At one corner of the robot, staff find the battery disconnect and a charging socket behind a pull-off cover. This part carries all three.

Datum: an upright line 10 mm outboard of the chassis's long side, and the floor. The chassis has two M4 threads 83 mm along that side from the line, at heights 249 and 301. The switch faces outward along the corner's diagonal. Its panel face is 45 mm behind the line, its centre at height 191. It has an M22 neck with upright flats 20 mm apart, and its knob sweeps a 26.25 mm radius. The charging socket's top face is at height 160, held by M3 screws from below, 12 mm either side of centre and 21 mm behind the line. The cover clings by two 8 mm magnets to a face at height 164, 10 mm either side of centre and 7 mm in front of the line. A charging plug pushes with 60 N at height 152. 100 a year, indoors.

The magnets want steel, and the two shelf heights leave exactly 4 mm between them, so 4 mm S235 settles material and thickness together. One laser-cut sheet has a wing bent 45° to lie on the chassis, an upright panel for the switch, and a shelf bent forward at the bottom.

The switch's hole is 22.3 mm with flats 20.3 apart, so hand torque goes into the flats and not into the nut. The shelf is 44 mm wide. Its top carries the cover's magnets, and two tapped M3 holes hold the socket underneath. The knob's sweep ends 0.75 mm above it.

The plug's 60 N acts 39 mm below the switch's centre: 2.3 N m. The panel has about 31 mm of steel left beside the hole, which gives 28 MPa. Powder coating finishes it.

CAD program (FreeCAD, mm):

```python
"""Switch bracket."""

import math
import FreeCAD as App
import Part
from FreeCAD import Vector

STEEL = 4
FRAME_X = 223
WING_SCREW_Y, WING_SCREW_Z = 305, (249, 301)
SCANNER_AT = (233, -388)
SCANNER_BACK = 45
SHELF_Z = 160
SWITCH_Z = 191
SWITCH_D = 22
SWITCH_FLATS = 20
CHARGE_SCREWS = [(-12, 21), (12, 21)]


def tan(degrees):
    return math.tan(math.radians(degrees))


def plate(points):
    """A flat piece of the sheet, on the XY plane; a third number rounds that corner."""
    corners = [Vector(p[0], p[1], 0) for p in points]
    sheet = Part.Face(Part.makePolygon(corners + corners[:1])).extrude(Vector(0, 0, STEEL))
    for x, y, radius in (p for p in points if len(p) > 2):
        middle = Vector(x, y, STEEL / 2)
        sheet = sheet.makeFillet(radius, [e for e in sheet.Edges if e.CenterOfMass.distanceToPoint(middle) < 0.01])
    return sheet


def fold(section, centre, axis, angle):
    """A bend: the sheet's end section turned about the bend's axis."""
    return Part.Face(Part.makePolygon(section + section[:1])).revolve(centre, axis, angle)


def service_bracket():
    """A plate across a corner of the frame, with a wing on the frame's side and a shelf under it."""
    half, foot, wing_z = 22, SHELF_Z + 2 * STEEL, (WING_SCREW_Z[0] - 9, WING_SCREW_Z[1] + 9)
    back_y = SCANNER_BACK + STEEL
    back = App.Placement(Vector(0, back_y, 0), App.Rotation(Vector(1, 0, 0), 90))
    corner_x = back_y - (SCANNER_AT[0] - FRAME_X) * math.sqrt(2)
    knee = corner_x - STEEL * tan(22.5)
    reach = (-SCANNER_AT[1] - WING_SCREW_Y) - (corner_x + back_y) / math.sqrt(2) - STEEL * tan(22.5)

    web = plate([(-half, foot), (-half, wing_z[0] - 16), (4 - knee, wing_z[0]), (-knee, wing_z[0]), (-knee, wing_z[1]), (40, wing_z[1], 6), (40, 222), (34, 215), (34, 196), (half, 182), (half, foot)])
    web.Placement = back

    # The wing is drawn flat in line with the plate, then turned about its bend
    wing_centre = Vector(-knee, back_y + STEEL, 0)
    wing_bend = fold(
        [Vector(-knee, y, z) for y, z in ((back_y, wing_z[0]), (back_y, wing_z[1]), (SCANNER_BACK, wing_z[1]), (SCANNER_BACK, wing_z[0]))],
        wing_centre, Vector(0, 0, -1), 45)
    tip = -knee - reach - 9
    wing = plate([(-knee, wing_z[0]), (-knee, wing_z[1]), (tip, wing_z[1], 4), (tip, wing_z[0], 4)])
    for z in WING_SCREW_Z:
        wing = wing.cut(Part.makeCylinder(4.5 / 2, STEEL, Vector(-knee - reach, z, 0)))
    wing.Placement = back
    wing.rotate(wing_centre, Vector(0, 0, -1), 45)

    shelf_y = SCANNER_BACK - STEEL
    shelf_bend = fold(
        [Vector(x, y, foot) for x, y in ((-half, SCANNER_BACK), (half, SCANNER_BACK), (half, back_y), (-half, back_y))],
        Vector(0, shelf_y, foot), Vector(-1, 0, 0), 90)
    shelf = plate([(half, shelf_y), (half, -14, 6), (-half, -14, 6), (-half, shelf_y)])
    shelf.translate(Vector(0, 0, SHELF_Z))

    return web.multiFuse([wing_bend, wing, shelf_bend, shelf]).removeSplitter()


def flatted(d, across_flats):
    """A round bar with two flats, through the plate at the switch."""
    bar = Part.makeCylinder(d / 2, 20, Vector(0, 40, SWITCH_Z), Vector(0, 1, 0))
    return bar.common(Part.makeBox(across_flats, 20, d + 2, Vector(-across_flats / 2, 40, SWITCH_Z - d / 2 - 1)))


bracket = service_bracket()
bracket = bracket.cut(flatted(SWITCH_D + 0.3, SWITCH_FLATS + 0.3))
for x, y in CHARGE_SCREWS:
    bracket = bracket.cut(Part.makeCylinder(3 / 2, STEEL, Vector(x, y, SHELF_Z)))

result = bracket
Part.show(result)
```
